- Supports a slanting 12 mm handwheel rod part-way along, so that it does not whip or bend when turned by hand.
- Datum: the turret's vertical axis; x forward, y left, z above ground.
- Fixed to a flat lug, 34 mm across, top at z 1028, centred at x 23.6, y −18.6; two M8 threads 8 mm to each side of that centre along y.
- The rod crosses x −3.1, y −181, z 1044.7. It lies in a fore-and-aft plane and leans 44° backward from the vertical.
- It turns in a plastic bush, 16 mm outside, with a 20 mm flange.
- Hand load at the bush: 150 N in any direction.
- Outdoors, wet.
- Annual need: 60.

The lug is level and the rod leans, so the part needs two faces 44° apart. One bend in 6 mm S355 gives both, and laser cutting gives the outline and the screw holes.

A flat arm lies on the lug and reaches out to the rod's plane. At its end a tab, 34 mm wide, is bent up 44°, which sets it square to the rod. Its 16 mm hole then takes the bush straight, without a machined angle. The hole's edge is only 5 mm from the bend, which would pull it oval, and the bush is pressed in. So the laser cuts it to 12 mm, and after bending it is drilled and reamed to 16 H7, with the tab clamped flat on a bored block 50 mm high, since the arm's end at the lug reaches 38 mm below the tab.

The bush sits about 154 mm from the nearer screw across the arm. 150 N there gives 23 N m; on 39 mm of net width, 6 mm thick, that is about 100 MPa, well within S355. In 3 mm sheet the stress would be four times as high, above its yield point.

The two 9 mm holes leave some play to line the bush up with the rod before tightening. Paint protects the steel, with the bush's hole masked.

The model, in build123d:

```python
"""Rod steady. Drawn on the turret: an arm from the lug, with a tab square to the handwheel rod."""

from math import atan2, cos, degrees, hypot, radians, sin, tan
from build123d import *

CLEAR = {3: 3.4, 4: 4.5, 5: 5.5, 6: 6.6, 8: 9, 10: 11, 12: 13.5}  # ISO 273 medium


def polar(radius, angle, centre=(0, 0)):
    return centre[0] + radius * cos(radians(angle)), centre[1] + radius * sin(radians(angle))


WORM_X = 67.2
CASE_TOP = 34
TILT_U = 132
TILT_Z = 808
WORM_SLANT = 44
BANJO_FAR = 147
PORT_V = 104
TILT_GEAR_V = BANJO_FAR + CASE_TOP
NECK_TURN = degrees(atan2(PORT_V, TILT_U))
STEADY_LUG = (30, 1028)


def discs(points, d, plane=Plane.XY):
    with BuildSketch(plane) as sketch:
        with Locations(*points):
            Circle(d / 2)
    return sketch.sketch


def level(z):
    return Plane.XY.offset(z)


def drill(plane, points, d, depth):
    extrude(discs(points, d, plane), -depth, mode=Mode.SUBTRACT)


def facet(points, inside):
    """The plane of a panel, facing away from the point inside."""
    a, b, c = (Vector(p) for p in points[:3])
    normal = (b - a).cross(c - a).normalized()
    return Plane(a, (b - a).normalized(), normal if normal.dot(a - Vector(inside)) > 0 else -normal)


def fold(panels, thickness, inside, radius=None):
    """Folded sheet. Panels are its faces toward the point inside, as corners; two that share an edge are bent there."""
    panels = [[Vector(p) for p in panel] for panel in panels]
    planes = [facet(panel, inside) for panel in panels]
    faces = [Face(Wire.make_polygon(panel)) for panel in panels]
    bends = []
    for j, panel in enumerate(panels):
        for i in range(j):
            if len(shared := [p for p in panel if any((p - q).length < 1e-6 for q in panels[i])]) == 2:
                along = (shared[1] - shared[0]).normalized()
                angle = planes[i].z_dir.get_angle(planes[j].z_dir)
                ways = [(w := planes[k].z_dir.cross(along)) * (1 if faces[k].is_inside((shared[0] + shared[1]) / 2 + w / 10) else -1) for k in (i, j)]
                setback = (radius or thickness) * tan(radians(angle / 2))
                for k, way in zip((i, j), ways):
                    a, b = shared[0] - along * 4, shared[1] + along * 4
                    faces[k] = (faces[k] - Face(Wire.make_polygon([a - way, b - way, b + way * setback, a + way * setback]))).face()
                bends.append((i, j, shared[0], along, angle, ways, setback))
    pieces = [Solid.extrude(face, plane.z_dir * thickness) for face, plane in zip(faces, planes)]
    for i, j, start, along, angle, ways, setback in bends:
        spans = [sorted((Vector(v) - start).dot(along) for v in faces[k].vertices() if abs((Vector(v) - start).dot(way) - setback) < 1e-4) for k, way in zip((i, j), ways)]
        a, b = (start + ways[0] * setback + along * s for s in (max(s[0] for s in spans), min(s[-1] for s in spans)))
        up = planes[i].z_dir
        pieces.append(Solid.revolve(Face(Wire.make_polygon([a, b, b + up * thickness, a + up * thickness])), angle, Axis(a - up * (radius or thickness), up.cross(planes[j].z_dir))))
    add(pieces[0].fuse(*pieces[1:], tol=1e-4) if len(pieces) > 1 else pieces[0])


LUG_SCREWS = [polar(8, NECK_TURN + a, (STEADY_LUG[0], 0)) for a in (90, 270)]


def slant_point(along):
    """A point (x, z) of the handwheel rod's middle line."""
    return polar(along, 90 + WORM_SLANT, polar(WORM_X, WORM_SLANT, (TILT_U, TILT_Z)))


STEADY_AT, STEADY_T, STEADY_UP, STEADY_BUSH = polar(STEADY_LUG[0], -NECK_TURN), 6, 24, 16
STEADY_SCREWS = [polar(hypot(x, y), degrees(atan2(y, x)) - NECK_TURN) for x, y in LUG_SCREWS]
STEADY_ALONG = (STEADY_LUG[1] + STEADY_UP * sin(radians(WORM_SLANT)) - slant_point(0)[1]) / cos(radians(WORM_SLANT))
STEADY_SEAT = Plane((slant_point(STEADY_ALONG)[0], -TILT_GEAR_V, slant_point(STEADY_ALONG)[1]), (0, 1, 0), (-sin(radians(WORM_SLANT)), 0, cos(radians(WORM_SLANT))))

z, (u, v), far = STEADY_LUG[1] + STEADY_T, STEADY_AT, -TILT_GEAR_V
knee = STEADY_SEAT.origin.X - (STEADY_SEAT.origin.Z - z) / tan(radians(WORM_SLANT))
tip = polar(34, WORM_SLANT, (knee, z))
edge = [(knee, far - 17, z), (knee, far + 17, z)]
arm = [*edge, (knee - 8, far + 17, z), (knee - 8, far + 30, z), (u + 19, v - 14, z), (u + 19, v + 19, z), (u - 19, v + 19, z), (knee - 38, far + 34, z), (knee - 38, far - 17, z)]
with BuildPart() as steady:
    fold([arm, [*edge, (tip[0], far + 17, tip[1]), (tip[0], far - 17, tip[1])]], STEADY_T, (knee - 50, far, z + 50))
    drill(level(z), STEADY_SCREWS, CLEAR[8], STEADY_T)
    drill(STEADY_SEAT, [(0, 0)], STEADY_BUSH, STEADY_T)

result = steady.part
```
